Design the body of a small ultra-high-vacuum chamber, 100 a year, with a hollow at least 55 mm across whose centre is the datum. Five CF40 flanges (70 mm across, 12.7 thick, six 1/4-28 × 7/8 inch bolts on 58.7) seat at 35.3 mm on ±x, ±y and −z; five CF16 flanges (34 across, 7.5 thick, six 8-32 × 1/2 inch bolts on 27) seat at 70.5 mm on +z and at 50.4 mm on four axes leaning 30.5° from +z over the xy diagonals; clamps grip grooves 1.2 wide and 40.1 across, centred 3.55 and 6.1 mm under each CF40 face, and 1/4-28 bracket screws enter along the eight cube diagonals. Seals follow ISO 3669 with copper gaskets, large bolts pull 12.6 kN each, and the body must hold 1e-11 mbar and bear 450 °C.

Ten seals round one small hollow leave little metal between holes, so the body is cut from solid 316L bar, without welds. The bar is electroslag remelted and cross-forged, because strings of slag in common bar can leak through walls this thin, and has 170 HB or more, for lasting knife edges. It is turned, hollowed through the −z port and milled; the knife edges are ground last, each about its own axis.

The cavity is 66 mm across, which leaves 1.7 mm to the large bolt holes. Neighbouring large bolt circles are turned 30° so that their holes pass. Flat hole floors keep 2.25 mm to the next port's groove. Threads 9.8 mm deep take a bolt that enters 9.5 mm without a washer.

A dome of 53.2 mm radius gives each leaning CF16 flange a flat 34.1 mm across, save where a spot face clips it. Scallops of 34.8 mm in the 33.8 mm neck clear those flanges by 0.4 mm a side and leave 2.5 mm of wall at the neck's bore. The upper bracket holes get spot faces, because their screws enter 35° off square.

The part in CadQuery (millimetres):

```python
"""Body."""

from math import atan, cos, degrees, radians, sin, sqrt, tan
import cadquery as cq


class Thread:
    def __init__(self, d, pitch, drill, sink, full, drill_depth, point):
        self.d, self.pitch, self.drill, self.sink = d, pitch, drill, sink
        self.full, self.drill_depth, self.point = full, drill_depth, point


class Flange:
    def __init__(self, bore, tip, recess, circle):
        self.bore, self.tip, self.recess, self.circle = bore, tip, recess, circle


BALL_R = 49.5
BAND_D = 82.5
DOME_R = 53.2
NECK_D = 33.8
NECK_TOP = 70.5
NECK_FILLET = 5
NECK_CHAMFER = 0.4
SHOULDER_FILLET = 0.8  # between band and dome
CAVITY_R = 33
UNF_1_4 = Thread(6.35, 0.907, 5.5, 7.2, 9.8, 13, 180)  # 1/4-28 UNF; a flat floor spares the next port
UNC_8 = Thread(4.17, 0.794, 3.45, 4.5, 5.9, 8.7, 118)  # 8-32 UNC
NECK_THREAD = Thread(4.17, 0.794, 3.45, 4.5, 7.4, 14.2, 118)  # eight open into the scallops
CORNER_THREAD = Thread(6.35, 0.907, 5.5, 7.2, 8.5, 11.7, 118)
TAP_LEAD = 2  # pitches that a bottoming tap runs past the full thread
CF40 = Flange(38.1, 41.9, 48.3, 58.7)
CF16 = Flange(16.25, 18.3, 21.4, 27)
TIP_DEPTH = 0.65
FLOOR_DEPTH = 1.2
FLANK_ANGLE = 20
LEAD_IN = 0.2  # chamfer for the gasket
BOLTS = 6
NECK_BOLTS = 12
LARGE_FACE = 35.3
ANGLED_FACE = 50.4
ANGLED_TILT = 30.5
SCALLOP_D = 34.8  # room for a CF16 flange of 34 and its narrow washers, NAS620-8, 7.7 across
EDGE_BREAK = 0.3  # round each large face
GROOVE_D = 40.1
GROOVE_WIDTH = 1.2
GROOVE_MIDDLES = (3.55, 6.1)  # under the face
CORNERS = (45, 135, 225, 315)
DIAGONAL = degrees(atan(sqrt(2)))
SPOT_FACE = 48.8
SPOT_D = 12.7


def facing(azimuth, tilt, distance):
    """A face at that distance from the centre, leaning from the top; its x axis is level."""
    a, t = radians(azimuth), radians(tilt)
    out = cq.Vector(sin(t) * cos(a), sin(t) * sin(a), cos(t))
    return cq.Plane(origin=out * distance, xDir=(-sin(a), cos(a), 0), normal=out)


SIDE_PORTS = [
    cq.Plane(origin=(LARGE_FACE, 0, 0), xDir=(0, 1, 0), normal=(1, 0, 0)),
    cq.Plane(origin=(0, LARGE_FACE, 0), xDir=(0, 0, 1), normal=(0, 1, 0)),
    cq.Plane(origin=(-LARGE_FACE, 0, 0), xDir=(0, 1, 0), normal=(-1, 0, 0)),
    cq.Plane(origin=(0, -LARGE_FACE, 0), xDir=(0, 0, 1), normal=(0, -1, 0)),
]
BOTTOM_PORT = cq.Plane(origin=(0, 0, -LARGE_FACE), xDir=(1, 0, 0), normal=(0, 0, -1))
LARGE_PORTS = [*SIDE_PORTS, BOTTOM_PORT]
ANGLED_PORTS = [facing(corner, ANGLED_TILT, ANGLED_FACE) for corner in CORNERS]
TOP_PORT = facing(0, 0, NECK_TOP)
UPPER_CORNERS = [facing(corner, DIAGONAL, SPOT_FACE) for corner in CORNERS]
LOWER_CORNERS = [facing(corner, 180 - DIAGONAL, BALL_R) for corner in CORNERS]


def bore_length(flange, port):
    """From a port's face to just inside the cavity."""
    return port.origin.Length - sqrt(CAVITY_R ** 2 - (flange.bore / 2) ** 2) + 0.5


def flank_depth(flange, radius):
    """How far the knife's flank lies under the face at that radius."""
    return TIP_DEPTH + (radius - flange.tip / 2) * tan(radians(FLANK_ANGLE))


def tap_depth(thread):
    return round(thread.full + TAP_LEAD * thread.pitch, 1)


def turned_outline():
    """Half the section of the outside: ball, band, dome and neck."""
    band, neck = BAND_D / 2, NECK_D / 2
    # Centres of the two fillets, which touch the dome on the line to its centre
    shoulder_r, root_r = DOME_R - SHOULDER_FILLET, DOME_R + NECK_FILLET
    shoulder_x, root_x = band - SHOULDER_FILLET, neck + NECK_FILLET
    shoulder_z = sqrt(shoulder_r ** 2 - shoulder_x ** 2)
    root_z = sqrt(root_r ** 2 - root_x ** 2)
    shoulder_end = (shoulder_x * DOME_R / shoulder_r, shoulder_z * DOME_R / shoulder_r)
    root_start = (root_x * DOME_R / root_r, root_z * DOME_R / root_r)
    return (
        cq.Workplane("XZ")
        .moveTo(0, -LARGE_FACE)
        .lineTo(sqrt(BALL_R ** 2 - LARGE_FACE ** 2), -LARGE_FACE)
        .threePointArc((BALL_R, 0), (band, sqrt(BALL_R ** 2 - band ** 2)))
        .lineTo(band, shoulder_z)
        .tangentArcPoint(shoulder_end, relative=False)
        .tangentArcPoint(root_start, relative=False)
        .tangentArcPoint((neck, root_z), relative=False)
        .lineTo(neck, NECK_TOP - NECK_CHAMFER)
        .lineTo(neck - NECK_CHAMFER, NECK_TOP)
        .lineTo(0, NECK_TOP)
        .close()
    )


def port_room(flange, port, grooves):
    """What a port takes away under its face: gasket recess, knife edge, bore and grooves."""
    bore, tip, wall = flange.bore / 2, flange.tip / 2, flange.recess / 2
    length, foot = bore_length(flange, port), flank_depth(flange, wall)
    room = (
        cq.Workplane("XZ")
        .polyline([(0, 0), (0, -length), (bore, -length), (bore, -FLOOR_DEPTH), (tip, -FLOOR_DEPTH),
                   (tip, -TIP_DEPTH), (wall, -foot), (wall, -LEAD_IN), (wall + LEAD_IN, 0)])
        .close()
        .revolve(360, (0, 0, 0), (0, 1, 0))
    )
    for middle in grooves:
        room = room.union(
            cq.Workplane("XY", origin=(0, 0, -middle)).cylinder(GROOVE_WIDTH, GROOVE_D / 2)
        )
    return room.val()


def tapped_hole(thread):
    """A blind hole: countersink, thread with its run-out, tap drill and its point."""
    sink, major, core = thread.sink / 2, thread.d / 2, thread.drill / 2
    tapped, point = tap_depth(thread), thread.drill_depth + core / tan(radians(thread.point / 2))
    return (
        cq.Workplane("XZ")
        .polyline([(0, 0), (0, -point), (core, -thread.drill_depth), (core, -tapped),
                   (major, -thread.full), (major, major - sink), (sink, 0)])
        .close()
        .revolve(360, (0, 0, 0), (0, 1, 0))
        .val()
    )


body = turned_outline().revolve(360, (0, 0, 0), (0, 1, 0)).cut(cq.Workplane().sphere(CAVITY_R))

# Side flats, and the broken edges of the five large faces
body = body.intersect(cq.Workplane().box(2 * LARGE_FACE, 2 * LARGE_FACE, 3 * NECK_TOP))
body = body.faces("|X or |Y or <Z").edges().chamfer(EDGE_BREAK)

# Angled faces with their scallops, spot faces
for faces, d in ((ANGLED_PORTS, SCALLOP_D), (UPPER_CORNERS, SPOT_D)):
    for face in faces:
        body = body.cut(cq.Workplane(face).circle(d / 2).extrude(d))

# Ports with their bolt circles
for ports, flange, grooves, thread, bolts in (
    (LARGE_PORTS, CF40, GROOVE_MIDDLES, UNF_1_4, BOLTS),
    (ANGLED_PORTS, CF16, (), UNC_8, BOLTS),
    ([TOP_PORT], CF16, (), NECK_THREAD, NECK_BOLTS),
):
    room, hole = port_room(flange, ports[0], grooves), tapped_hole(thread)
    for port in ports:
        holes = (
            cq.Workplane(port)
            .polarArray(flange.circle / 2, 0, 360, bolts)
            .eachpoint(lambda loc: hole.moved(loc), True)
        )
        body = body.cut(cq.Workplane(obj=room.moved(port.location))).cut(holes)

# Accessory holes
corner_hole = tapped_hole(CORNER_THREAD)
for corner in (*UPPER_CORNERS, *LOWER_CORNERS):
    body = body.cut(cq.Workplane(obj=corner_hole.moved(corner.location)))

result = body
```
